Front half of a viscometer head's housing, carrying display and keys. Distances in mm, forward of the spindle's axis and up from the underside.
- Back shell: joint plane 49 forward at the underside, leaning back 11°. Half width 51 at height 0, 55 at 87, 54 at 142, 46.5 at 163.5; top 170. Its rebate lies 1.25 in, 3 deep. Its 2.9 mm screws arrive 28 forward, 147 up, ±34 across.
- Panel: lower edge 61.7 forward, 40 up, leaning back 10°. A 58.5 × 98 film seals it.
- Circuit board: 8.5 behind the panel, screwed at ±24 across; 4, 41, 96 up from that edge. Glass 55 × 40 at 69; lamp at (-24.5, 20). Plungers, 3.5 across, at (±16.3, 12.5), (±16.3, 33.5), (0, 7.5), (0, 23), (0, 38.5).
- Base plate: underside 3 up; M3 threads 57 forward, ±30.
- Level ring: 10.3 body, 12.5 flange, 72 forward, 21.8 up, square to the spindle.
- Finger 5 N; 1,500 a year.

One moulding can bring the panel recess, screw bosses and joint lip together, which folded metal would need as extra pieces. I choose ABS with 2.5 mm walls, pulled straight forward.

The film lies in a recess, so its edges are not picked at. Behind it are a window for the glass, a lamp hole and seven 6 mm key holes, all cut along the pull. Six bosses hold the board against the finger's push. They stand square to the panel, 10° off the pull, so they taper by 11° a side and still release.

Holes that cross the pull would need moving cores. The board's pilot holes, the two base plate holes and the level's hole are therefore drilled afterwards. The ledge for the level has draft and would tilt the bubble, so a 13 mm seat is spot-faced square to the spindle.

A lip 1 mm thick and 2.5 mm long enters the back shell's rebate with 0.25 mm at the side. Two long bosses take the rear screws in cored 2.3 mm holes.

The part in build123d (millimetres):

```python
"""Front shell."""

from functools import cache
from math import cos, radians, sin, tan
from build123d import *

UP = (0, 0, 1)
DOWN = (0, 0, -1)
RIGHT = (1, 0, 0)
FORE = (0, -1, 0)
AFT = (0, 1, 0)
LOW = (Align.CENTER, Align.CENTER, Align.MIN)
CLEAR = {2: 2.4, 2.5: 2.9, 3: 3.4, 4: 4.5, 6: 6.6}
WALL = 2.5
FRONT_DRAFT = 1
BACK_DRAFT = 1.5
OUTLINE = [(51, 0), (55, 87), (54, 142), (46.5, 163.5), (0, 170)]  # half width and height at the seam
SEAM_Y = -49
SEAM_LEAN = 11
LIP = 2.5
FACE_R, FACES = 130, [(-82.5, 11, -6), (-82.5, 11, 13), (-49.5, 154, 36)]  # chin, face and brow: y, z, lean
RECESS_W, RECESS_TOP, LEDGE_Z, LEDGE_STEP = 59, 138, 22, 2
PANEL_Y, PANEL_Z, PANEL_LEAN = -61.7, 40, 10
WELLS = [(-34, 147), (34, 147)]
WELL_Y = -28
CHIN_SCREWS = [(-30, -57), (30, -57)]
LEVEL_Y = -72
LEVEL_HOLE = 10.5
LEVEL_SPOT, LEVEL_Z = 13, LEDGE_Z - 0.2  # the ledge has draft, so the ring's seat is spot-faced square to the spindle
KEY_HOLE = 6
KEYS = [(-16.3, 12.5), (0, 7.5), (16.3, 12.5), (0, 23), (-16.3, 33.5), (0, 38.5), (16.3, 33.5)]
SCREEN_V = 69
GLASS = (55, 40)
LAMP = (-24.5, 20)
PANEL_DEPTH = 8.5
PANEL_BOSSES, PANEL_PILOT = [(u, v) for u in (-24, 24) for v in (4, 41, 96)], (1.7, 6.5)
PLATE_Z = 3


def slope(angle):
    return tan(radians(angle))


def leaning(y, z, angle):
    """A plane that faces the user and leans back."""
    return Plane((0, y, z), RIGHT, (0, -cos(radians(angle)), sin(radians(angle))))


def bore(at, way, d, depth, point=False):
    add(Solid.make_cylinder(d / 2, depth, Plane(at, z_dir=way)), mode=Mode.SUBTRACT)
    if point:
        add(Solid.make_cone(d / 2, 0, 0.3 * d, Plane(Vector(at) + Vector(way) * depth, z_dir=way)), mode=Mode.SUBTRACT)


PANEL = leaning(PANEL_Y, PANEL_Z, PANEL_LEAN)


@cache
def hull(inset, start, end, draft):
    """The housing's outline, drawn with draft between two distances behind the seam."""
    chin, waist, shoulder, eave, crown = [(x, z / cos(radians(SEAM_LEAN))) for x, z in OUTLINE]
    left = lambda p: (-p[0], p[1])
    with BuildPart() as body:
        for y in (start, end):
            with BuildSketch(leaning(SEAM_Y + y, 0, SEAM_LEAN)) as section:
                with BuildLine():
                    ThreePointArc(chin, waist, shoulder)
                    Line(shoulder, eave)
                    mirror(about=Plane.YZ)
                    ThreePointArc(eave, crown, left(eave))
                    Line(left(chin), chin)
                make_face()
                offset(amount=-inset - y * slope(draft), kind=Kind.INTERSECTION)
                fillet(section.vertices(), max(3 - inset, 1))
        loft(ruled=True)
    return body.part


def recess(grow):
    step_y, top_y = PANEL_Y - LEDGE_STEP, PANEL_Y + (150 - PANEL_Z) * slope(PANEL_LEAN)
    with BuildPart() as pocket:
        for y in (-35, -95):
            flare = (LEVEL_Y - y) * slope(1) + grow
            with BuildSketch(Plane.XZ.offset(-y)):
                with Locations((0, (RECESS_TOP + LEDGE_Z) / 2)):
                    RectangleRounded(RECESS_W + 2 * grow + 2 * (-44 - y) * slope(2), RECESS_TOP - LEDGE_Z + 2 * flare, 0.5 + grow)
        loft(ruled=True)
        with BuildSketch(Plane.YZ):
            Polygon((-100, 10), (step_y - 1, 10), (step_y, PANEL_Z), (PANEL_Y, PANEL_Z), (top_y, 150), (-100, 150), align=None)
            offset(amount=grow, kind=Kind.INTERSECTION)
        extrude(amount=RECESS_W, both=True, mode=Mode.INTERSECT)
    return pocket.part


def rim(faces, shared=1):
    """The edges round a patch of faces, or with shared=2 those within it."""
    edges = [e for f in faces for e in f.edges()]
    return list({e for e in edges if edges.count(e) == shared})


def front_body(inset, past=0):
    with BuildPart() as body:
        add(hull(inset, past, -45, -FRONT_DRAFT))
        for y, z, lean in FACES:
            with Locations(Pos(0, y, z) * Rot(-lean, 0, 0) * Pos(0, FACE_R, 0)):
                Cylinder(FACE_R - inset, 600, rotation=(0, 0, 90), mode=Mode.INTERSECT)
        if not inset:
            fillet(rim(body.faces().filter_by(GeomType.CYLINDER), 2), 3)
            fillet(rim([f for f in body.faces() if f.normal_at().Y < -0.5]), 2)
        add(recess(inset), mode=Mode.SUBTRACT)
        if not inset:
            face = body.faces().filter_by(GeomType.CYLINDER).sort_by(SortBy.AREA)[-1]
            fillet(face.inner_wires()[0].edges(), 1.2)
    return body.part


drilled = True

with BuildPart() as shell:
    add(front_body(0))
    add(hull(WALL / 2 + 0.25, -1, LIP, BACK_DRAFT))
    add(front_body(WALL, LIP + 1), mode=Mode.SUBTRACT)
    with BuildPart(mode=Mode.PRIVATE) as bosses:
        for x, z in WELLS:
            with Locations(Plane((x, WELL_Y, z), z_dir=FORE)):
                Cone(3, 3.4, 24, align=LOW)
        for x, y in CHIN_SCREWS:
            with Locations((x, SEAM_Y - 16, PLATE_Z - 1)):
                Box(8, 32, 1, align=LOW)
        add(front_body(1, 1), mode=Mode.INTERSECT)
    add(bosses.part)
    for x, z in WELLS:
        bore((x, WELL_Y, z), FORE, 2.3, 12.5)
    for u, v in PANEL_BOSSES:
        with Locations(PANEL * Pos(u, v, -PANEL_DEPTH)):
            Cone(2.3, 3.5, PANEL_DEPTH - WALL + 0.2, align=LOW)
    with BuildSketch(PANEL.offset(0.5)):
        with Locations((0, SCREEN_V - 0.25)):
            Rectangle(GLASS[0] + 0.5, GLASS[1] + 1.2)
        with Locations(*KEYS):
            Circle(KEY_HOLE / 2)
        with Locations(LAMP):
            Circle(2.4)
    extrude(amount=WALL + 1, dir=AFT, mode=Mode.SUBTRACT)
    if drilled:
        bore((0, LEVEL_Y, LEVEL_Z), UP, LEVEL_SPOT, 1)
        bore((0, LEVEL_Y, LEVEL_Z), DOWN, LEVEL_HOLE, WALL + 1)
        for x, y in CHIN_SCREWS:
            bore((x, y, PLATE_Z), DOWN, CLEAR[3], PLATE_Z)
        for u, v in PANEL_BOSSES:
            bore(PANEL.from_local_coords((u, v, -PANEL_DEPTH)), PANEL.z_dir, *PANEL_PILOT, point=True)

result = shell.part
```
